- Lid of a tracked robot's electronics box; carries 25 kg of payload in rain. Five a year.
- Datum: middle of the front edge; x back, y right, mm.
- Rests on end walls (x 0–12, 283–295) and side ledges (y ±125 to ±137), which end at x 295.3 in corners of radius 5.5. M4 threads: x 6, 289 at y 0, ±97; x 50.5, 147.5, 244.5 at y ±130.5.
- Foam gasket, 4 x 1.5, laps the rim by 2.2.
- Four payload sockets: x 42, 170, y ±90; flange 25 x 2.5 on a 1 mm rubber gasket, squeezed to 0.8, body 13, three M2 on a 19.5 circle.
- Stop button M16 (244, 0), panel 3.5 at most; switch M12 (249.5, 52); antenna M10 (244, -38); lamp 3 (244, 66).
- Control board on M3 screws: x 217.5, 270.5 at y ±56; x 244 at y ±88.5.
- Service opening 24 x 102 at (168.5, 0); cover 44 x 122 x 2 on a 4 x 1.5 foam frame, six M3.
- The holes of all M2 and M3 screws lead into the box: thread lock seals their threads, and the M3 screws have O-rings under their heads.

Payload and sealing both want a stiff, flat lid, so it is milled from 6061-T6, 6 mm thick, and anodised. Each side carries 123 N through its sockets, 35 mm from the ledge. Even for a strip 100 mm wide, counted at the 3.2 mm left under the socket seats, that is 123 x 35 / (100 x 3.2² / 6) = 25 MPa.

The socket seats are 2.8 deep, so the flanges stand only 0.5 proud. From below, a groove 4.4 wide and 1 deep takes the foam, and the lid lands metal on metal. The service opening has the same arrangement from above: a 2 mm recess for the cover, and a seat 1 mm deeper for its foam.

Six millimetres is too thick for the stop button. A 28 mm pocket from below thins the lid to 3 there and gives its nut room.

CAD program (build123d, mm):

```python
"""Deck. The origin lies 74 behind the brief's datum, on the underside; Z is up."""

import math
from build123d import *

CLEAR = {2: 2.4, 3: 3.4, 4: 4.5, 5: 5.5, 6: 6.6, 8: 9}
DOWN = (Align.CENTER, Align.CENTER, Align.MAX)


def circle_of(radius, count, start=0):
    return [(radius * math.cos(a), radius * math.sin(a)) for a in (math.radians(start + 360 * k / count) for k in range(count))]


def corners(x, y):
    return [(x, y), (-x, y), (-x, -y), (x, -y)]


def around(centres, points):
    return [(cx + x, cy + y) for cx, cy in centres for x, y in points]


HULL_FRONT = -74
BOX_REAR = 221
HULL_HALF = 147
SIDE_T = 22
WALL_T = 12
DECK_T = 6
INSIDE_HALF = HULL_HALF - SIDE_T
LEDGE, SEAM = 12, 0.3
GASKET_SEAT = 0.8
SPONGE_SEAT = 1
SPONGE_W = 4
SPONGE_PLAY = 0.2
BOX_INSIDE = (BOX_REAR - HULL_FRONT - 2 * WALL_T, 2 * INSIDE_HALF)
DECK_SEAL_LAP, DECK_SEAL_CORNER = 2.2, 2  # how far the deck's gasket lies on walls and ledges
PLATE_CORNER = 5.5
COUNTERBORE = {2: 4.2, 3: 6, 4: 7.5, 5: 9, 6: 11}
WALL_X = (HULL_FRONT + WALL_T / 2, BOX_REAR - WALL_T / 2)
DECK_SCREW_PITCH, DECK_SCREW_Y, DECK_SCREW_SINK = 97, 130.5, 2.5
LEDGE_SCREW_X = [sum(WALL_X) / 2 + k * DECK_SCREW_PITCH for k in (-1, 0, 1)]
END_SCREW_Y = [k * DECK_SCREW_PITCH for k in (-1, 0, 1)]
DECK_SCREWS = [(x, y) for x in WALL_X for y in END_SCREW_Y] + [(x, s * DECK_SCREW_Y) for x in LEDGE_SCREW_X for s in (-1, 1)]
COVER_T = 2
WINDOW_R = 5
DECK_BAY = dict(size=(44, 122), corner=3, depth=COVER_T, opening=(24, 102), screws=[*corners(19, 28.5), (0, 58), (0, -58)], at=[(94.5, 0)])
SOCKETS, SOCKET_D, SOCKET_BODY, SOCKET_SINK, SOCKET_SCREWS = around([(32, 0)], corners(64, 90)), 25, 13, 2, circle_of(9.75, 3)
SOCKET_SEAT, SOCKET_HOLE = SOCKET_D + 0.2, SOCKET_BODY + 0.2
PANEL_X = 170
STOP_AT, SWITCH_AT, LAMP_AT, ANTENNA_AT = (PANEL_X, 0), (175.5, 52), (PANEL_X, 66), (PANEL_X, -38)
PANEL_HOLES = [(STOP_AT, 16.2), (SWITCH_AT, 12.2), (LAMP_AT, 3.1), (ANTENNA_AT, 10.2)]
STOP_PANEL = 3
STOP_POCKET_D = 28
CONTROL_SCREWS = [*corners(26.5, 56), (0, 88.5), (0, -88.5)]


def at(points, z=0, frame=Plane.XY):
    return [frame.location * Pos(x, y, z) for x, y in points]


def under(points, z=0, frame=Plane.XY):
    return [place * Rot(180, 0, 0) for place in at(points, z, frame)]


def holes(places, d, depth):
    with Locations(*places):
        Cylinder(d / 2, depth, align=DOWN, mode=Mode.SUBTRACT)


def pocket(places, size, corner, depth):
    for place in places:
        with BuildSketch(Plane(place)) as outline:
            RectangleRounded(*size, corner)
        extrude(outline.sketch, amount=-depth, mode=Mode.SUBTRACT)


def recess_of(bay):
    return tuple(v + 2 * SEAM for v in bay["size"]), bay["corner"] + SEAM, bay["depth"]


def sponge_seat_of(bay):
    rim = SPONGE_W + SPONGE_PLAY
    return tuple(v + 2 * rim for v in bay["opening"]), WINDOW_R + rim, COVER_T + SPONGE_SEAT


def cut_bay(bay, face):
    pocket(at(bay["at"], face), *recess_of(bay))
    pocket(at(bay["at"], face), bay["opening"], WINDOW_R, face)


def slab(sketch, thickness, points=(), d=0):
    with BuildPart(mode=Mode.PRIVATE) as flat:
        extrude(sketch, amount=thickness)
        if points:
            holes(at(points, thickness), d, thickness)
    return flat.part


def plate_outline(rear):
    half = INSIDE_HALF + LEDGE - SEAM
    with BuildSketch(mode=Mode.PRIVATE) as outline:
        with Locations(((HULL_FRONT + rear) / 2, 0)):
            Rectangle(rear - HULL_FRONT, 2 * half)
        fillet(outline.vertices().group_by(Axis.X)[-1], PLATE_CORNER)
    return outline.sketch


def deck_seal(play=0):
    """The deck's gasket or, with play, its groove."""
    with BuildSketch(mode=Mode.PRIVATE) as band:
        with Locations((sum(WALL_X) / 2, 0)):
            RectangleRounded(*[v + 2 * (DECK_SEAL_LAP + play) for v in BOX_INSIDE], DECK_SEAL_CORNER + play)
            RectangleRounded(*[v + 2 * (DECK_SEAL_LAP - SPONGE_W - play) for v in BOX_INSIDE], DECK_SEAL_CORNER - play, mode=Mode.SUBTRACT)
    return band.sketch


with BuildPart() as deck:
    add(slab(plate_outline(BOX_REAR), DECK_T, DECK_SCREWS, CLEAR[4]))
    holes(at(DECK_SCREWS, DECK_T), COUNTERBORE[4], DECK_SCREW_SINK)
    extrude(deck_seal(SPONGE_PLAY), amount=SPONGE_SEAT, mode=Mode.SUBTRACT)
    cut_bay(DECK_BAY, DECK_T)
    pocket(at(DECK_BAY["at"], DECK_T), *sponge_seat_of(DECK_BAY))
    holes(under(around(DECK_BAY["at"], DECK_BAY["screws"])), 3, DECK_T)
    holes(at(SOCKETS, DECK_T), SOCKET_SEAT, SOCKET_SINK + GASKET_SEAT)
    holes(under(SOCKETS), SOCKET_HOLE, DECK_T)
    holes(under(around(SOCKETS, SOCKET_SCREWS)), 2, DECK_T)
    for point, d in PANEL_HOLES:
        holes(under([point]), d, DECK_T)
    holes(under([STOP_AT]), STOP_POCKET_D, DECK_T - STOP_PANEL)
    holes(under(around([STOP_AT], CONTROL_SCREWS)), CLEAR[3], DECK_T)

result = deck.part
```
